A steel case for mains laboratory equipment, 209 × 77 mm outside and 1.5 mm thick, with corner radii of 12 mm above and 8 mm below, is open at the rear and needs a neat closure that keeps spills on top from running in over its end. From the middle of the case's lower edge, a steel connector wall lies flush with the opening, 142 mm wide and 71 mm high; its sockets and air slots fill x ±56 and heights 8 to 62 mm and stand up to 6 mm out, and it has M3 nuts at x ±65, heights 26 and 64. A 3 mm sponge cord is to be squeezed to 2 mm under the case's top and sides, ethanol and soap are used for wiping, and the yearly need is 3,000.

The corners, the locating lip and the cord's seat all come from one moulding, in flame-retardant PC-ABS because mains wiring lies behind it. The plate is 3 mm thick and stands 0.5 mm proud of the case all round, which hides the sheet's cut edge and small errors in its bends.

A lip 3 mm long and 2 mm thick enters the case with 0.25 mm play. Behind it a 1.5 mm shelf reaches 8 mm in and lies 2 mm inside the sheet, so it squeezes the 3 mm cord by a third. Lip and shelf are cut away over 145 mm at the bottom, where the connector wall comes up.

One window, 116 × 58 mm, clears all the sockets and slots, so the moulding need not match each connector. Four 3.4 mm holes take the screws. Everything draws along one axis with 0.6° draft on the outside and the shelf, and the tool needs no slides.

CAD program (FreeCAD, mm):

```python
"""Rear cap. The middle of the case's lower edge, at its rear end, is x = 0, y = 287, z = 10; y runs to the rear and z up."""

import math

import FreeCAD as App
import Part
from FreeCAD import Vector

SHEET = 1.5
WIDTH, DEPTH, FLOOR, DECK = 209, 290, 10, 87
SHOULDER_R, BILGE_R = 12, 8
SHELL_REAR = 287
RELIEF = 1.5
M3_CLEAR = 3.4
PROUD = 0.5
EDGE_R = 1
DRAFT = 0.6
LIP, LIP_WALL, LIP_PLAY = 3, 2, 0.25
SEAL_GAP = 2
SHELF = 8
SHELF_WALL = 1.5
CAP_WINDOW, CAP_WINDOW_Z = (116, 58), 44.5
CAP_SCREWS = [(x, z) for x in (-65, 65) for z in (36, 74)]
BACK_W = 142


def rounded(y, width, bottom, top, bottom_r, top_r):
    """An upright rectangle at y with round corners, as a wire."""
    x = width / 2
    corners = [
        (x - bottom_r, bottom + bottom_r, bottom_r, -90),
        (x - top_r, top - top_r, top_r, 0),
        (top_r - x, top - top_r, top_r, 90),
        (bottom_r - x, bottom + bottom_r, bottom_r, 180),
    ]
    arcs = []
    for cx, cz, r, start in corners:
        angles = [math.radians(start + turn) for turn in (0, 45, 90)]
        arcs.append(Part.Arc(*[Vector(cx + r * math.cos(a), y, cz + r * math.sin(a)) for a in angles]))
    edges = []
    for arc, following in zip(arcs, arcs[1:] + arcs[:1]):
        edges += [arc.toShape(), Part.makeLine(arc.EndPoint, following.StartPoint)]
    return Part.Wire(edges)


def case_section(y, inset=0):
    return rounded(y, WIDTH - 2 * inset, FLOOR + inset, DECK - inset, BILGE_R - inset, SHOULDER_R - inset)


def drafted(y, length, inset):
    """The case section run from y, narrowing by the draft."""
    end_inset = inset + abs(length) * math.tan(math.radians(DRAFT))
    return Part.makeLoft([case_section(y, inset), case_section(y + length, end_inset)], True, True)


def lip(y, length):
    """The shell's inside, less the play, as a wall that runs from y."""
    way = Vector(0, length, 0)
    outer = Part.Face(case_section(y, SHEET + LIP_PLAY)).extrude(way)
    inner = Part.Face(case_section(y, SHEET + LIP_PLAY + LIP_WALL)).extrude(way)
    return outer.cut(inner)


def shelf(y, length):
    """The wall inside a lip on which the seal lies."""
    outer = drafted(y, length, SHEET + SEAL_GAP)
    inner = drafted(y + length, -length, SHEET + SEAL_GAP + SHELF_WALL)
    return outer.cut(inner)


def opening(y, grow):
    """The outline of the chassis opening at y, as a wire."""
    x = BACK_W / 2 + RELIEF + grow
    low, high = FLOOR - BILGE_R - grow, FLOOR + BILGE_R + grow
    return Part.makePolygon([
        Vector(-x, y, low), Vector(x, y, low), Vector(x, y, high), Vector(-x, y, high), Vector(-x, y, low),
    ])


def make_rear_cap():
    thickness = DEPTH - SHELL_REAR
    cap = drafted(SHELL_REAR, thickness, -PROUD)
    cap = cap.makeFillet(EDGE_R, [e for e in cap.Edges if e.CenterOfMass.y > DEPTH - 0.01])
    cap = cap.multiFuse([lip(SHELL_REAR, -LIP), shelf(SHELL_REAR, -SHELF)]).removeSplitter()

    # open where the chassis comes up
    grow = SHELF * math.tan(math.radians(1))
    cap = cap.cut(Part.makeLoft([opening(SHELL_REAR, 0), opening(SHELL_REAR - SHELF, grow)], True, True))

    width, height = CAP_WINDOW
    window = rounded(SHELL_REAR, width, CAP_WINDOW_Z - height / 2, CAP_WINDOW_Z + height / 2, 3, 3)
    cap = cap.cut(Part.Face(window).extrude(Vector(0, thickness, 0)))
    for x, z in CAP_SCREWS:
        cap = cap.cut(Part.makeCylinder(M3_CLEAR / 2, thickness, Vector(x, SHELL_REAR, z), Vector(0, 1, 0)))
    return cap.removeSplitter()


result = make_rear_cap()
Part.show(result)
```
